- The job: join a bench's front leg to its beam so that the leg folds under, yet stands firm when open.
- Datum: the M10 fold bolt on the beam's axis. The beam is a 70 × 40 × 1.8 mm box whose nose is 83 mm ahead.
- The leg is a 70 × 30 mm box, 57° from level, fixed to this part. Its centreline crosses the beam's axis 127 mm ahead.
- One 10 mm lock pin serves both positions. The beam's holes for it are 65 mm ahead (open), and 19 mm ahead and 11 mm up (leg swung 120.5° down and back).
- The pin must go in by hand at both places.
- Load when open: 2.2 kN up at the foot, 321 mm ahead, so 0.71 kN·m turning the leg forward.
- Powder coated, indoors. 20,000 a year.

If the lock pin took the 0.71 kN·m, it would carry 10.9 kN and press on the beam's walls with 10,900 / (2 × 1.8 × 10) = 300 MPa. So the bracket is a U whose floor bears under the beam's nose, and the pin only locks.

The floor lies 0.3 mm below the beam, which lets the pin in before the two meet. It ends 38 mm ahead of the bolt, so the leg can swing 121.8°, just past the pin's 120.5°. Ending at 35 mm, it would stop the leg at 118°.

The cheeks stand 71.2 mm apart. They lap about 22 mm of the leg's sides for welding, and the floor butts against its rear face. A third hole, 19 mm behind the bolt and 11 mm up, meets the beam's hole when folded.

It is 3 mm S355 strip in a cold-forming grade, bent at a radius of one thickness. At this volume a progressive die pierces, trims and bends it.

CAD program (FreeCAD, mm):

```python
"""Fold bracket. Cradles the beam's nose. Its floor meets the beam's underside just past each of the lock pin's two places.

x = 0 is the foot's axis and ahead is -x, so the fold bolt is at x = 321. z = 0 is the beam's axis."""

import FreeCAD as App
import Part
from FreeCAD import Vector
from math import cos, hypot, radians, sin, tan

BEAM_TUBE = (70, 40, 1.8)
FRONT_TUBE = (70, 30, 1.5)
THICK = 3
PIN_10 = 10.3  # for a 10 mm detent pin, whose ball catches on it, or an M10 bolt's plain shank; coated, it is 0.15 over them
SIDE_PLAY = 0.6  # each side of a hinge, before coating
CAP_D = 62
FOOT_Z = CAP_D / 2
BEAM_Z = 330
LEG_ANGLE = 57
LOCK_X = 256
FOLD_X = 321
CHEEK_X, CHEEK_R, CHEEK_TOP, CHEEK_TAIL, FLOOR_END = 176, 15.5, 20.5, 30, 283  # the fold bracket
FLOOR_PLAY = 0.3  # between that floor and the beam, before coating, so that the lock pin goes in before they meet
FOLDED, STOW_R, STOW_ANGLE = 120.5, 22, 150  # the leg's swing, and from the fold bolt to the beam's hole in which the lock pin then holds it
CHEEK_Y = BEAM_TUBE[0] / 2 + SIDE_PLAY
FLOOR_Z = -BEAM_TUBE[1] / 2 - FLOOR_PLAY - THICK
FLOOR_START = (BEAM_Z + FLOOR_Z + THICK - FOOT_Z) / tan(radians(LEG_ANGLE)) + FRONT_TUBE[1] / 2 / sin(radians(LEG_ANGLE))


def round_bottom_box(half, z, height, radius, length):
    """A box along x that stands on z, 2 x half wide, its two long bottom edges rounded."""
    box = Part.makeBox(length, 2 * half, height, Vector(0, -half, z))
    edges = [
        e for e in box.Edges
        if abs(e.BoundBox.XLength - length) < 1e-3 and abs(e.CenterOfMass.z - z) < 1e-3
    ]
    return box.makeFillet(radius, edges)


def channel(half, height, t, length):
    """A U along x that stands on z = 0, 2 x half wide inside."""
    outside = round_bottom_box(half + t, 0, height, 2 * t, length)
    inside = round_bottom_box(half, t, height - t, t, length)
    return outside.cut(inside)


CHEEK_LEAN = (CHEEK_R + CHEEK_TOP) / tan(radians(LEG_ANGLE))
CHEEK = [(FLOOR_END, -CHEEK_R, 1.5), (FOLD_X + CHEEK_TAIL, -CHEEK_R, CHEEK_R), (FOLD_X + CHEEK_TAIL, CHEEK_TOP, 3 * THICK),
         (CHEEK_X + CHEEK_LEAN, CHEEK_TOP, THICK), (CHEEK_X, -CHEEK_R, THICK), (FLOOR_START, -CHEEK_R, 1.5)]
STOW_RISE = radians(STOW_ANGLE - FOLDED)
CHEEK_HOLES = [(LOCK_X, 0), (FOLD_X, 0), (FOLD_X + STOW_R * cos(STOW_RISE), STOW_R * sin(STOW_RISE))]  # the last meets the beam's when folded

corners = [(FLOOR_END, FLOOR_Z), *(corner[:2] for corner in CHEEK), (FLOOR_START, FLOOR_Z)]
points = [Vector(x, -BEAM_TUBE[0], z) for x, z in corners]
outline = Part.Face(Part.makePolygon(points + points[:1])).extrude(Vector(0, 2 * BEAM_TUBE[0], 0))
for x, z, radius in CHEEK:
    edges = [e for e in outline.Edges if all(hypot(v.X - x, v.Z - z) < 1e-3 for v in e.Vertexes)]
    outline = outline.makeFillet(radius, edges)

bracket = channel(CHEEK_Y, CHEEK_TOP - FLOOR_Z, THICK, FOLD_X + 2 * CHEEK_TAIL)
bracket = bracket.translated(Vector(0, 0, FLOOR_Z)).common(outline)

holes = [
    Part.makeCylinder(PIN_10 / 2, 2 * BEAM_TUBE[0], Vector(x, -BEAM_TUBE[0], z), Vector(0, 1, 0))
    for x, z in CHEEK_HOLES
]

result = bracket.cut(holes).removeSplitter()
Part.show(result)
```
